- Main deck of a small guarded quadcopter. Four motors hang beneath it and a battery is strapped on top. 3,000 a year.
- Datum: deck centre, x forward, in mm.
- Motors at (±32.3, ±34.8): four M2 threads on a 9 mm circle, on the x and y lines. Each has a 3 mm clip that enters the deck by 0.6, and a shaft end by 1.3. M2x4 screws must engage 2.8.
- Propellers below: 50.8 across. The deck must guard their edge and let air in.
- M2 posts: (±55.7, ±51.5), (0, ±60.1), (±33.5, 0).
- M2 rails: (±11.7, ±19.45). Control board: M2, 18 from centre on both axes.
- Camera dampers: 2.4 necks gripping 2 mm, at (27.3, 0) and (53.7, ±15.4). The camera, 20 wide, stands up through the deck ahead of x = 40 and must swing freely.
- Action camera: 2 mm holes at (31.7, ±11.5).
- Tail: M2 at (-51, ±10.6), with 5.5 spigots 1.2 long.
- Corner bumpers: 1.4 pegs at (±57.8, ±34.4) and (±43.5, ±57.7).
- Loads: 2 N thrust per motor, 40 N up on a rail.
- No carbon sheet in stock.

Everything mounts on two flat faces, so this is a sheet part: 2 mm phenolic laminate, drilled, counterbored and routed in one set-up.

Each motor sits on a cross of 3.4 mm spokes inside a ring of 26.6 to 29 mm radius. The ring guards the 25.4 mm blades and the gaps admit air. The motor's screws fall between the spokes, so 12.8 mm fillets widen the crossing to 7.7 mm from its centre and surround them. Counterbores 0.8 mm deep leave 1.2 mm of sheet, which gives an M2x4 screw its 2.8 mm of thread. A 3.8 mm hole clears the shaft and clip.

One spoke carrying all 2 N over 26.6 mm sees 53 / 2.27 = 23 MPa, which is acceptable. Stiffness is the weakness: I estimate that the motors ring near hover speed and that a hard knock breaks a ring. This laminate must not fly; that needs carbon-epoxy in the same outline.

The part in build123d (millimetres):

```python
"""Upper plate."""

import math
from functools import cache
from build123d import *

WHEELBASE = 95
MOTOR_X = 32.3
MOTOR_Y = round(math.sqrt((WHEELBASE / 2) ** 2 - MOTOR_X**2), 1)
QUADRANTS = [(-1, -1), (1, -1), (-1, 1), (1, 1)]  # rotors 1 to 4
MOTORS = [(sx * MOTOR_X, sy * MOTOR_Y) for sx, sy in QUADRANTS]
PLATE_T = 2
M2_CLEAR = 2.2
SINK_D, SINK_DEPTH = 3.9, 0.8
CORNER_R = 0.9  # left by the router in every inside corner
RING_IN, RING_OUT = 26.6, 29
SPOKE_W, SPOKE_BLEND = 3.4, 12.8
RELIEF_D = 3.8
TIE_IN, TIE_OUT, SIDE_POST_Y, BOSS_R = 58.1, 61.8, 60.1, 2.7
BRIDGE_IN, BRIDGE_OUT, BRIDGE_PEAK = 37.8, 41, 0.9
CORNER_POST_R, CORNER_ANGLE, CORNER_BOSS_R, CORNER_SPREAD = 28.75, 35.5, 31.3, 8
CENTRE_POST_X = 33.5
STACK_PITCH = 25.5
STACK_R = STACK_PITCH / math.sqrt(2)
HEX_HOLE, HEX_RING, HEX_WINDOW, HEX_BAR = 6, 8.5, 15, 3.2
CHEVRON = [(20.6, 3.9), (16.3, 6.8), (16.3, 12.6), (24.5, 7.4)]
NOSE = [(37.6, 8.5), (40.6, 11.8), (60.6, 11.8), (60.6, 16), (58.3, 18.6), (57.6, 22), (54.5, 18.4), (42.5, 18.4), (35.3, 14.2)]
ACTION_CAM_HOLE, ACTION_CAM_D = (31.7, 11.5), 2
TAIL_X, TAIL_Y, TAIL_LOBE_R = -51, 10.6, 4.2
TAIL_END = TAIL_X - TAIL_LOBE_R
TAIL_WINDOW, TAIL_WINDOW_R, TAIL_WINDOW_CUT, TAIL_BAR = (-48.3, -22.7), 28.7, 2.8, 3.4
SPIGOT_SEAT_D = 5.8
SPIGOT_H = 1.2
LUG_ANGLES, LUG_AT, LUG_R = (-1, 64), 25.5, 1.8
PEG_HOLE_D = 1.5
RAIL_L = 28.6
RAIL_W = 4.5
RAIL_Y = 19.45
RAIL_SCREW_X = 11.7
MOTOR_PCD = 9  # standard 4 x M2 motor face
DAMPER_REAR_X, DAMPER_FRONT = 27.3, (53.7, 15.4)
DAMPERS = [(DAMPER_REAR_X, 0), (DAMPER_FRONT[0], -DAMPER_FRONT[1]), DAMPER_FRONT]
DAMPER_NECK = 2.4


def polar(radius, angle, centre=(0, 0)):
    return (centre[0] + radius * math.cos(math.radians(angle)), centre[1] + radius * math.sin(math.radians(angle)))


def both_sides(points):
    """A closed outline from the points of its left side."""
    return [*points, *[(x, -y) for x, y in reversed(points)]]


def four_corners(point):
    return [(sx * point[0], sy * point[1]) for sx, sy in QUADRANTS]


def on_ring(radius, angle):
    """A place on the front left guard ring."""
    return polar(radius, angle, (MOTOR_X, MOTOR_Y))


def outline(points):
    """A face through points, given either way round."""
    turn = sum(a[0] * b[1] - b[0] * a[1] for a, b in zip(points, [*points[1:], points[0]]))
    return Face(Wire.make_polygon(points if turn > 0 else points[::-1]))


def routed(windows, radius=CORNER_R):
    """Windows as a round cutter leaves them."""
    faces = []
    for face in windows.faces():
        core = face.outer_wire().offset_2d(-radius)
        faces.append(Face(core.offset_2d(radius)))
    return Sketch(faces)


def rim_of(plan, radius=CORNER_R):
    """An outline as a round cutter leaves it."""
    return Face(plan.face().outer_wire().offset_2d(radius).offset_2d(-radius))


CORNER_POSTS = four_corners(on_ring(CORNER_POST_R, CORNER_ANGLE))
SIDE_POSTS = [(0, -SIDE_POST_Y), (0, SIDE_POST_Y)]
CENTRE_POSTS = [(-CENTRE_POST_X, 0), (CENTRE_POST_X, 0)]
TAIL_SCREWS = [(TAIL_X, -TAIL_Y), (TAIL_X, TAIL_Y)]
RAIL_SCREWS = four_corners((RAIL_SCREW_X, RAIL_Y))
STACK_HOLES = [polar(STACK_R, 90 * k) for k in range(4)]
MOTOR_SCREWS = [polar(MOTOR_PCD / 2, 90 * k, motor) for motor in MOTORS for k in range(4)]
LUGS = [spot for angle in LUG_ANGLES for spot in four_corners(on_ring(LUG_AT, angle))]
ACTION_CAM_HOLES = both_sides([ACTION_CAM_HOLE])


def corner_boss(play=0):
    """The pointed swelling of a ring round its post."""
    return [polar(RING_OUT + play - 0.1, CORNER_ANGLE - CORNER_SPREAD), polar(CORNER_BOSS_R + play, CORNER_ANGLE - 1.5),
            polar(CORNER_BOSS_R + play, CORNER_ANGLE + 1.5), polar(RING_OUT + play - 0.1, CORNER_ANGLE + CORNER_SPREAD), polar(RING_IN, CORNER_ANGLE)]


def cage_outline():
    """Four discs, the hollow ties between them, post bosses and tail lobes."""
    drop = TIE_OUT - MOTOR_Y
    tie_r = (MOTOR_X**2 + drop**2 - RING_OUT**2) / (2 * (RING_OUT - drop))
    x, y = on_ring(RING_OUT, math.degrees(math.atan2(drop + tie_r, -MOTOR_X)))
    waist = MOTOR_Y - RING_OUT
    with BuildSketch() as plan:
        with BuildLine():
            Line((-MOTOR_X, waist), (MOTOR_X, waist))
            ThreePointArc((MOTOR_X, waist), (MOTOR_X + RING_OUT, MOTOR_Y), (x, y))
            ThreePointArc((x, y), (0, TIE_OUT), (-x, y))
            ThreePointArc((-x, y), (-MOTOR_X - RING_OUT, MOTOR_Y), (-MOTOR_X, waist))
        make_face()
        with Locations((MOTOR_X, MOTOR_Y)):
            add(outline(corner_boss()))
        with Locations((-MOTOR_X, MOTOR_Y)):
            add(outline([(-u, v) for u, v in corner_boss()]))
        with Locations((0, SIDE_POST_Y)):
            Circle(BOSS_R)
        mirror(about=Plane.XZ)
        with Locations((TAIL_END, 0)):
            RectangleRounded(-TAIL_END, 2 * (TAIL_Y + TAIL_LOBE_R), TAIL_LOBE_R, align=(Align.MIN, Align.CENTER))
    return plan.sketch


def side_windows(deck_y):
    """The two windows between the rings of each side, and the bridge that parts them."""
    reach = MOTOR_X - RING_OUT + 1
    with BuildSketch() as windows:
        add(outline([(-MOTOR_X / 2, deck_y), (MOTOR_X / 2, deck_y), (MOTOR_X / 2, TIE_IN), (-MOTOR_X / 2, TIE_IN)]))
        with Locations(*MOTORS[2:]):
            Circle(RING_OUT, mode=Mode.SUBTRACT)
        add(outline([(-reach, BRIDGE_IN), (reach, BRIDGE_IN), (reach, BRIDGE_OUT), (0, BRIDGE_OUT + BRIDGE_PEAK), (-reach, BRIDGE_OUT)]), mode=Mode.SUBTRACT)
        with Locations((0, SIDE_POST_Y)):
            Circle(BOSS_R, mode=Mode.SUBTRACT)
        mirror(about=Plane.XZ)
    return routed(windows.sketch)


def tail_window():
    """The waisted opening between the rear rings."""
    back, front = TAIL_WINDOW
    with BuildSketch() as window:
        add(outline(both_sides([(front, TAIL_Y), (back + TAIL_Y - 2 * TAIL_WINDOW_CUT + 1, TAIL_Y), (back, 2 * TAIL_WINDOW_CUT)])))
        with Locations(*MOTORS[::2]):
            Circle(TAIL_WINDOW_R, mode=Mode.SUBTRACT)
    return window.sketch


def tail_windows():
    """That opening, crossed by the bar that carries the rear centre post."""
    with BuildSketch() as windows:
        add(tail_window())
        with Locations(CENTRE_POSTS[0]):
            Rectangle(TAIL_BAR, 2 * TAIL_Y, mode=Mode.SUBTRACT)
            Circle(BOSS_R, mode=Mode.SUBTRACT)
    return routed(windows.sketch)


def upper_deck():
    rail_x, rail_y = RAIL_L / 2, RAIL_Y + RAIL_W / 2
    return outline(both_sides([*NOSE, (rail_x + 1, NOSE[-1][1]), (rail_x + 1, rail_y), (-rail_x - 1, rail_y), (-rail_x - 1, 1), (-CENTRE_POST_X, 1)]))


def spokes():
    with BuildSketch() as cross:
        Rectangle(2 * RING_OUT, SPOKE_W, rotation=45)
        Rectangle(2 * RING_OUT, SPOKE_W, rotation=-45)
        fillet(cross.vertices().sort_by_distance((0, 0, 0))[:4], SPOKE_BLEND)
    return cross.sketch


def rotor_windows():
    with BuildSketch() as windows:
        with Locations(*MOTORS):
            Circle(RING_IN)
            add(SPOKES, mode=Mode.SUBTRACT)
        add(UPPER_DECK, mode=Mode.SUBTRACT)
        with Locations(*LUGS):
            Circle(LUG_R, mode=Mode.SUBTRACT)
    return routed(windows.sketch)


def deck_windows():
    """The hexagon over the control board, and the chevron ahead of it."""
    with BuildSketch() as windows:
        RegularPolygon(HEX_WINDOW, 6)
        RegularPolygon(HEX_RING, 6, mode=Mode.SUBTRACT)
        with PolarLocations(HEX_WINDOW * 0.75, 3, start_angle=60):
            Rectangle(HEX_WINDOW * 0.75, HEX_BAR, mode=Mode.SUBTRACT)
        RegularPolygon(HEX_HOLE, 6)
        add(outline(both_sides(CHEVRON)))
    return routed(windows.sketch)


SPOKES, UPPER_DECK = spokes(), upper_deck()


@cache
def make_upper_plate():
    cage, cut_outs = cage_outline(), [rotor_windows(), side_windows(RAIL_Y + RAIL_W / 2), deck_windows(), tail_windows()]
    with BuildSketch() as blank:
        add(cage)
        add(UPPER_DECK)
        Rectangle(2 * NOSE[0][0], 2 * TAIL_Y)
        add(outline(both_sides(NOSE[:3])), mode=Mode.SUBTRACT)
    with BuildPart() as plate:
        with BuildSketch():
            add(rim_of(blank.sketch))
            for cut_out in cut_outs:
                add(cut_out, mode=Mode.SUBTRACT)
        extrude(amount=PLATE_T)
        with Locations(Pos(Z=PLATE_T)):
            with Locations(*MOTOR_SCREWS, *SIDE_POSTS):
                CounterBoreHole(M2_CLEAR / 2, SINK_D / 2, SINK_DEPTH)
            with Locations(*TAIL_SCREWS):
                CounterBoreHole(M2_CLEAR / 2, SPIGOT_SEAT_D / 2, SPIGOT_H)
            for spots, d in ((CORNER_POSTS + CENTRE_POSTS + STACK_HOLES + RAIL_SCREWS, M2_CLEAR), (MOTORS, RELIEF_D),
                             (DAMPERS, DAMPER_NECK), (ACTION_CAM_HOLES, ACTION_CAM_D), (LUGS, PEG_HOLE_D)):
                with Locations(*spots):
                    Hole(d / 2)
    return plate.part


result = make_upper_plate()
```
